- Takes the drive from a motor's pinion and passes it on, turning freely on a fixed steel pin of 2 diameter.
- Datum: the housing's thrust face round the pin; distances along the pin.
- Driven by an acetal pinion at 9.75 centres, from -0.5 to 3.0: 9 teeth, module 0.5, 20°, shift +0.35, addendum 0.95. Step 3.33:1.
- Drives an acetal wheel at 12 centres, from 2.3 to 4.3: 30 teeth, module 0.6, 20°, shift -0.35, addendum 1.3. Step 3:1.
- A separate gear on the same pin starts at 4.9 and turns at another speed.
- Housing walls lie about 10 from the pin's axis.
- 4,620 rpm free; 0.020 N m at stall.
- Greased; 12,000 a year.

Two steps on one pin make a compound gear: 30 teeth of module 0.5 with 10 teeth of module 0.6, moulded in one piece so that no joint carries the torque. Both mates are acetal, so this one is PA6; unlike plastics wear better together.

At stall the wheel's teeth carry 20/7.5 = 2.7 N, so 1.5 mm of width is enough. The pinion's teeth carry 20/3 = 6.7 N over the mate's full 2 mm.

The gear is 4.6 mm long overall, which leaves 0.2 mm to the housing and 0.1 mm to the next gear. It ends in a plain ring, 4.4 mm in diameter and 0.3 mm high, inside the tooth roots. The ring rubs the next gear; tooth ends would scrape it. The mould's gate lies in a 0.6 mm dimple in the wheel's back, so its stub touches nothing. The 2.15 mm bore runs freely on the pin.

CAD program (CadQuery, mm):

```python
"""First gear. z = 0 is the wheel's back, which lies 0.2 from the housing's thrust face; z runs along the pin toward the next gear."""

import math
import cadquery as cq

EDGE = 0.3  # lead-in of bores, pins and shaft ends
MESHES = [(9, 30, 0.5, 20, 0.35, -0.35, 1.25), (10, 30, 0.6, 20, 0.35, -0.35, 1.3), (10, 24, 0.7, 20, 0.35, -0.2, 1.25), (10, 20, 0.8, 25, 0.15, -0.15, 1.1)]
PINION_ADDENDUM, TIP_CLEARANCE, ROOT_ROUND, BACKLASH = 0.95, 0.2, 0.25, 0.16  # in modules
FIRST_GEAR = (-15.9, 1.5, 4.6)  # place in the gearbox (not used here), width of the wheel, overall length
GEAR_EDGE = 0.2
THRUST_D, THRUST_H = (4.4, 5.2), 0.3  # plain rings that end the first and second gears' pinions, so that no tooth end rubs the next gear
GATE_R, GATE_DIMPLE = 5.2, (2.4, 1.8, 0.6)  # each wheel's gate lies sunk in its back, outside the neighbouring pinion: mouth, floor, depth
PIN_D = 2
RUNNING_PLAY = 0.15


def polar(radius, angle):
    return radius * math.cos(angle), radius * math.sin(angle)


def gear_outline(teeth, module, pressure_angle, shift, addendum, mate_addendum, start_angle):
    """Involute spur teeth, the first of them at start_angle; under the base circle the flanks are radial, clear of the mate's tips, and the roots round."""
    alpha, pitch = math.radians(pressure_angle), module * teeth / 2
    base, tip, root = pitch * math.cos(alpha), pitch + module * (addendum + shift), pitch - module * (mate_addendum + TIP_CLEARANCE - shift)
    thickness = module * (math.pi / 2 + 2 * shift * math.tan(alpha) - BACKLASH / 2)

    def half_angle(r):
        roll = math.acos(min(base / r, 1))
        return thickness / (2 * pitch) + math.tan(alpha) - alpha - math.tan(roll) + roll

    foot = root + module * ROOT_ROUND
    start = max(base, foot)
    middle = (start + tip) / 2
    step = 2 * math.pi / teeth
    first = math.radians(start_angle)
    outline = cq.Workplane("XY").moveTo(*polar(foot, first - half_angle(foot)))
    for i in range(teeth):
        a = first + i * step
        if start > foot:
            outline = outline.lineTo(*polar(start, a - half_angle(start)))
        outline = (
            outline.threePointArc(polar(middle, a - half_angle(middle)), polar(tip, a - half_angle(tip)))
            .threePointArc(polar(tip, a), polar(tip, a + half_angle(tip)))
            .threePointArc(polar(middle, a + half_angle(middle)), polar(start, a + half_angle(start)))
        )
        if start > foot:
            outline = outline.lineTo(*polar(foot, a + half_angle(foot)))
        outline = outline.threePointArc(polar(root, a + step / 2), polar(foot, a + step - half_angle(foot)))
    return outline.close()


def pinion_outline(mesh):
    """It has a gap on -x."""
    teeth, _, module, angle, shift, _, wheel_addendum = MESHES[mesh]
    return gear_outline(teeth, module, angle, shift, PINION_ADDENDUM, wheel_addendum, 180 + 180 / teeth)


def wheel_outline(mesh):
    """It has a tooth on +x."""
    _, teeth, module, angle, _, shift, addendum = MESHES[mesh]
    return gear_outline(teeth, module, angle, shift, addendum, PINION_ADDENDUM, 0)


def gate_dimple():
    mouth, floor, depth = GATE_DIMPLE
    return cq.Workplane(obj=cq.Solid.makeCone(mouth / 2, floor / 2, depth, pnt=cq.Vector(GATE_R, 0, 0)))


mesh = 0
bore = PIN_D + RUNNING_PLAY
thrust_d = THRUST_D[0]

_, wheel_w, overall = FIRST_GEAR
gear = (
    wheel_outline(mesh).extrude(wheel_w)
    .union(pinion_outline(mesh + 1).extrude(overall - THRUST_H))
    .union(cq.Workplane("XY").circle(thrust_d / 2).extrude(overall))
    .cut(cq.Workplane("XY").circle(bore / 2).extrude(overall))
    .cut(gate_dimple())
)
gear = gear.faces("<Z").edges(cq.selectors.BoxSelector((-bore, -bore, -1), (bore, bore, 1), boundingbox=True)).chamfer(EDGE)
gear = gear.faces(">Z").edges(cq.selectors.RadiusNthSelector(0)).chamfer(GEAR_EDGE)

result = gear
```
